This closes the front of a robot's elbow and carries its forearm. Datum: the roll axis where it crosses the joint face to the elbow housing; x right as seen from the front, z up, distances forward.

The housing's face spans x −100 to 162, z −70 to 86. It has M6 threads at (−86, 72), (30, 73), (147, 71), (−86, −56), (58, −56), (147, −55), and 6 mm dowels, 8 proud, at (−88, 38) and (151, 42).

A 110 mm reducer seats at 52 forward, facing back, with twelve M4 on a 102 circle. Its 90 mm shaft leaves forward through a 90 x 110 x 12 seal, and a turning flange begins at 90. A belt runs just ahead of the joint to a pulley at x = 91.

On the left, 50 forward and 20 below the axis, comes a conduit fitting: 36 shell, 62 flange, four M4 on 52. On the right, 30 forward and 32 below, a G1/8 air outlet. An air tube crosses inside and must miss the belt. With the roll at zero, a 5 mm gauge pin passes through the turning flange into the front face at (40, −50). The forearm's moment reaches 300 N m in an emergency stop. Dusty; 300 a year.

A deep box with an internal reducer seat, needed 300 times a year and carried on a moving arm, points to sand-cast A356 with its fits milled.

The box is 88 deep, 2 mm short of the turning flange. Its sides are 7 mm thick and the front 8. A 128 mm boss rises from the front wall to the reducer, which centres in a 3 mm deep recess. The seal sits in the same wall, on the same axis.

Six long M6 screws pass through internal columns. Their heads lie in 18 mm deep notches open to the edge, where a key reaches them. The two rows stand 128 apart, so 300 N m adds about 300 / 0.128 / 3 = 0.8 kN to each screw of a row.

One dowel enters a round hole and the other a slot, which fixes the roll axis without demanding an exact dowel spacing. Two posts hold clips that keep the air tube off the belt.

The model, in CadQuery:

```python
"""Gear case. The joint face lies at y = -70 and the roll axis at x = 0, z = 130; forward is -y."""

import math
import cadquery as cq

ROLL_UP = 130
DRAFT = math.tan(math.radians(1.3))
STOCK = 3  # left on cast faces that are machined
PLAY = 0.03
LEAD = 0.5  # chamfer at the mouth of a seat
ZERO_PIN = 5
SLOT_RUN = 1  # a dowel that only clocks a piece enters a slot, which is so much longer than wide and points at the first dowel or the pilot
ROLL_CASE_D = 110
ROLL_CASE_BOLTS = (102, 12, 15)  # pitch circle, count, start angle
ROLL_SEAL = (90, 110, 12)
AIR_THREAD = 9.73  # G1/8
HARNESS_PLUG = (36, 62)
HARNESS_BOLTS = (52, 4, 45)
BOX_FRONT = -158
BOX_SEAM = -70
BOX_WALL = 7
BOX_SECTION = (-100, 162, 60, 62, 216, 8)  # left, right, bottom, bottom at the left, top, radius of the upper right corner
CASE_SCREWS, CASE_NOTCH = [(-86, 202), (30, 203), (147, 201), (-86, 74), (58, 74), (147, 75)], (17, 18)
CASE_DOWEL, CASE_DOWELS, CASE_DOWEL_DEPTH = 6, [(-88, 168), (151, 172)], 9  # the gear case has a reamed hole for the first and a slot for the second
ELBOW_PLUG_AT = (-120, 110)
AIR_OUTLET = (160, -100, 98)
ROLL_SEAT_Y, ROLL_BOSS_D, ROLL_BOSS_UP = -122, 128, 3
CLIP_POSTS, CLIP_POST_D, CLIP_Y = [(82, 138), (80, 15)], 15, -112  # radius and angle about the roll axis of the posts that hold the air tube
J4_ZERO = (40, -50)
X, Y, Z = cq.Vector(1, 0, 0), cq.Vector(0, 1, 0), cq.Vector(0, 0, 1)
PITCH = {4: 0.7}
TAP_DRILL = {4: 3.3}
CLEARANCE = {6: 6.6}
POINT = math.tan(math.radians(31))  # a 118 degree drill's point, per mm of radius


def seat(x, y, z, normal=Y):
    """A face at a point; its z is the normal, its x lies along the link's x (or y, if the normal does)."""
    return cq.Plane(origin=(x, y, z), xDir=Y if abs(normal.x) > 0.9 else X, normal=normal)


def outline(corners, y, inset=0):
    """A closed, anticlockwise outline of (x, z, radius) corners at y, moved in by inset."""
    points, turns = [cq.Vector(u, v, 0) for u, v, _ in corners], []
    for k, here in enumerate(points):
        come, go = (here - points[k - 1]).normalized(), (points[(k + 1) % len(points)] - here).normalized()
        bend = math.atan2(come.cross(go).z, come.dot(go))
        inward = (Z.cross(come) + Z.cross(go)).normalized()
        tip = here + inward * (inset / math.cos(bend / 2))
        radius = corners[k][2] and max(corners[k][2] - inset, 1)
        leg = radius * math.tan(bend / 2)
        turns.append((radius, tip - come * leg, tip + inward * (radius / math.cos(bend / 2) - radius), tip + go * leg))
    path = cq.Workplane("XZ", origin=(0, y, 0)).moveTo(turns[-1][3].x, turns[-1][3].y)
    for radius, start, middle, end in turns:
        path = path.lineTo(start.x, start.y)
        if radius:
            path = path.threePointArc((middle.x, middle.y), (end.x, end.y))
    return path.close().val()


def drafted(corners, y0, y1, inset=0):
    """An outline from y0 forward to y1 that narrows by the foundry's draft."""
    wires = [outline(corners, y0, inset), outline(corners, y1, inset + (y0 - y1) * DRAFT)]
    return cq.Workplane(obj=cq.Solid.makeLoft(wires, True))


def barrel(plane, d, length, edge=0):
    """A cast cylinder along the pull, with draft and a rounded end."""
    solid = cq.Workplane(obj=cq.Solid.makeCone(d / 2, d / 2 - length * DRAFT, length))
    if edge:
        solid = solid.faces(">Z").edges().fillet(edge)
    return solid.val().moved(cq.Location(plane))


def turned(profile):
    """A profile of (diameter, z) revolved about z."""
    return cq.Workplane("XZ").polyline([(d / 2, z) for d, z in profile]).close().revolve(360, (0, 0), (0, 1)).val()


def creased(edge, shape):
    """Whether two faces meet at an angle in the edge."""
    normals = [face.normalAt(edge.positionAt(0.5)) for face in edge.ancestors(shape, "Face").Faces()]
    return normals[0].getAngle(normals[-1]) > math.radians(20)


def tap(m, depth):
    """A blind thread at its major diameter; it ends in its tap drill."""
    core, floor = TAP_DRILL[m], -depth - 2 * PITCH[m]
    return turned([(0, 0), (m, 0), (m, -depth), (core, -depth), (core, floor), (0, floor - POINT * core / 2)])


def drill(d, depth):
    return turned([(0, 0), (d, 0), (d, -depth), (0, -depth - POINT * d / 2)])


def bore(d, depth, above=0, lead=0):
    """A machined round recess: its floor lies depth under the plane; the cut begins above it."""
    mouth = [(d + 2 * lead, 0), (d, -lead)] if lead else [(d, above)]
    return turned([(0, mouth[0][1]), *mouth, (d, -depth), (0, -depth)])


def box_section(left, right, bottom, bottom_left, top, radius):
    """The elbow box seen from the front, crowned by its draft."""
    return [(left, bottom_left, 8), (0, bottom, 0), (right, bottom + right * DRAFT, 8), (right, top - right * DRAFT, radius), (0, top, 200), (left, top + left * DRAFT, 8)]


ROLL_BOSS_Y = ROLL_SEAT_Y + ROLL_BOSS_UP
AIR_OUTLET_SEAT = seat(*AIR_OUTLET, X)
ROLL_FRONT = seat(0, BOX_FRONT, ROLL_UP, -Y)
ROLL_SEAT, ROLL_BOSS = seat(0, ROLL_SEAT_Y, ROLL_UP), seat(0, ROLL_BOSS_Y, ROLL_UP)
CLIPS = [(r * math.cos(math.radians(a)), ROLL_UP + r * math.sin(math.radians(a))) for r, a in CLIP_POSTS]
CLIP_SEATS = [seat(x, CLIP_Y, z) for x, z in CLIPS]
ELBOW_PLUG_SEAT = seat(BOX_SECTION[0] + 2.5, *ELBOW_PLUG_AT, -X)
CASE_BORES = [
    (ROLL_BOSS, bore(ROLL_BOSS_D - 8, 0, STOCK)),
    (ROLL_BOSS, bore(ROLL_CASE_D, ROLL_BOSS_UP, lead=LEAD)),
    (ROLL_SEAT, bore(ROLL_SEAL[0] + 2, ROLL_SEAT_Y - BOX_FRONT - ROLL_SEAL[2] + 1)),
    *[(plane, bore(CLIP_POST_D + 1, 0, STOCK)) for plane in CLIP_SEATS],
    (ROLL_FRONT, bore(ROLL_SEAL[1], ROLL_SEAL[2], lead=LEAD)),
    (ELBOW_PLUG_SEAT, bore(HARNESS_PLUG[1] + 2, 0, 4)),
    (ELBOW_PLUG_SEAT, bore(HARNESS_PLUG[0] + 1, 12)),
    (AIR_OUTLET_SEAT, bore(18, 0, STOCK)),
]
CASE_PARTING = BOX_SEAM + STOCK


def case_notch(x, z):
    """The recess for a screw's head; it is open toward the nearest edge, or toward both at a corner."""
    reach = lambda is_open: CASE_NOTCH[0] * (1.5 if is_open else 0.5)
    left, right = x - reach(x < BOX_SECTION[0] + 20), x + reach(x > BOX_SECTION[1] - 20)
    bottom, top = z - reach(z < ROLL_UP), z + reach(z > ROLL_UP)
    return (
        cq.Workplane("XZ", origin=((left + right) / 2, BOX_FRONT + CASE_NOTCH[1], (bottom + top) / 2))
        .rect(right - left, top - bottom)
        .extrude(CASE_NOTCH[1] + 1)
        .edges("|Y")
        .fillet(CASE_NOTCH[0] / 2 - 0.5)
    )


def gear_case_form():
    return drafted(box_section(*BOX_SECTION), CASE_PARTING, BOX_FRONT).faces("<Y").edges().fillet(4)


def gear_case_room():
    room = drafted([(x, z, r + 8) for x, z, r in box_section(*BOX_SECTION)], CASE_PARTING, BOX_FRONT + BOX_WALL + 1, BOX_WALL)
    for points, d in ((CASE_SCREWS, 27), (CASE_DOWELS, 19)):
        for x, z in points:
            room = room.cut(barrel(seat(x, BOX_FRONT, z), d, 94))
    shape = room.val()
    corners = [edge for edge in shape.Edges() if abs(edge.tangentAt(0.5).y) > 0.9 and creased(edge, shape)]
    room = room.newObject(corners).fillet(3)
    room = room.faces("<Y").edges().fillet(2)
    room = room.cut(barrel(seat(0, BOX_FRONT, ROLL_UP), ROLL_BOSS_D, ROLL_BOSS_Y + 2 - BOX_FRONT, 2))
    for x, z in CLIPS:
        room = room.cut(barrel(seat(x, BOX_FRONT, z), CLIP_POST_D, CLIP_Y + 2 - BOX_FRONT, 2))
    core = barrel(seat(0, ROLL_BOSS_Y + 3, ROLL_UP, -Y), ROLL_SEAL[0] + 2 - 2 * STOCK, ROLL_BOSS_Y + 3 - BOX_FRONT)
    return room.union(core)


case = gear_case_form().cut(gear_case_room())
case = case.cut(cq.Workplane("XZ", origin=(0, BOX_SEAM, 0)).rect(600, 600).extrude(-10))
for plane, tool in CASE_BORES:
    case = case.cut(tool.moved(cq.Location(plane)))
for x, z in CASE_SCREWS:
    case = case.cut(case_notch(x, z))
case = (
    case.copyWorkplane(cq.Workplane("XZ", origin=(0, BOX_FRONT + CASE_NOTCH[1], 0)))
    .pushPoints(CASE_SCREWS)
    .hole(CLEARANCE[6], BOX_SEAM - BOX_FRONT - CASE_NOTCH[1])
)

(dowel_x, dowel_z), (slot_x, slot_z) = CASE_DOWELS
case = case.cut(drill(CASE_DOWEL, CASE_DOWEL_DEPTH).moved(cq.Location(seat(dowel_x, BOX_SEAM, dowel_z))))
case = (
    case.copyWorkplane(cq.Workplane(seat(slot_x, BOX_SEAM, slot_z)))
    .slot2D(CASE_DOWEL + SLOT_RUN, CASE_DOWEL + PLAY)
    .cutBlind(-CASE_DOWEL_DEPTH)
)

pcd, count, start = HARNESS_BOLTS
case = case.copyWorkplane(cq.Workplane(ELBOW_PLUG_SEAT)).polarArray(pcd / 2, start, 360, count).hole(4, 9)
case = case.copyWorkplane(cq.Workplane(AIR_OUTLET_SEAT)).pushPoints([(0, 0)]).hole(AIR_THREAD, 8)

pcd, count, start = ROLL_CASE_BOLTS
roll_tap = tap(4, 10.5)
case = (
    case.copyWorkplane(cq.Workplane(ROLL_SEAT))
    .polarArray(pcd / 2, start, 360, count)
    .cutEach(lambda loc: roll_tap.moved(loc), True)
)
for plane in CLIP_SEATS:
    case = case.cut(tap(4, 9).moved(cq.Location(plane)))
zero = seat(J4_ZERO[0], BOX_FRONT, ROLL_UP + J4_ZERO[1], -Y)
case = case.cut(drill(ZERO_PIN, ZERO_PIN).moved(cq.Location(zero)))

result = case
```
